Design the pointer that shows the set time on a panel timer. It turns with a transparent dial and is read through it, so it must stand out against a grey-green face.

All heights are above the timer's front face, all radii from the dial's axis.

- Stem: 8.03 mm in diameter, with a flat 2.515 mm from the axis, on the side away from the reading. Its shoulder, 8.8 mm across, is at height 0.3 mm.
- The dial's hub, 10.3 mm across, sits on the pointer at height 1.1 mm.
- A push of 80 N on the dial passes through the pointer into the shoulder.
- Ticks: radius 15 to 17.5 mm, 4.33° apart over most of the scale.
- Numeral windows begin at radius 10.5 mm. The pointer crosses them and should hide little of the figures.
- The inside of the dial's rim is at radius 18.1 mm.
- Ambient is -10 to 55 °C.
- 200,000 a year.

A coloured mark on the clear dial itself would need a further process, so the pointer is a separate moulding in red PA6. The colour goes right through, and nylon is tough enough for a thin arm.

The ring fills the 0.8 mm between shoulder and hub. Its hole has the stem's flat, so it can only be fitted pointing the right way, and it grips with up to 0.015 mm of interference a side. Under the dial's push it bears on about 17 mm² of shoulder: 80 / 17 = 4.7 MPa.

The arm is 2.3 mm wide at the ring and narrows to 0.7 mm at 9.4 mm radius, before it reaches the windows. It ends at 16.4 mm, so it overlaps the ticks by up to 1.4 mm and leaves their outer ends in view. One division is 1.24 mm there, so a 0.7 mm arm shows clearly which tick it is on.

CAD program (build123d, mm):

```python
"""Pointer, with its arm along +x. z = 0 lies 6 mm below the timer's front face, so a height in the brief is z - 6."""

from build123d import *

DIAL_Z = 6.3
POINTER_L, POINTER_W, POINTER_T = 16.4, 0.7, 0.8
POINTER_RING_D, POINTER_ROOT_W, POINTER_NECK = 9.4, 2.3, 9.4
STEM_D = 8
STEM_FLAT = 2.5


def level(z):
    return Plane.XY.offset(z)


def flatted(diameter, flat):
    with BuildSketch() as outline:
        Circle(diameter / 2)
        split(bisect_by=Plane.YZ.offset(-flat))
    return outline.sketch


edge = [(STEM_D / 2 + 0.4, POINTER_ROOT_W / 2), (POINTER_NECK, POINTER_W / 2), (POINTER_L, POINTER_W / 2)]
with BuildPart() as pointer:
    with BuildSketch(level(DIAL_Z)):
        Circle(POINTER_RING_D / 2)
        Polygon(*[(x, -y) for x, y in edge], *edge[::-1], align=None)
        add(flatted(STEM_D, STEM_FLAT), mode=Mode.SUBTRACT)
    extrude(amount=POINTER_T)

result = pointer.part
```
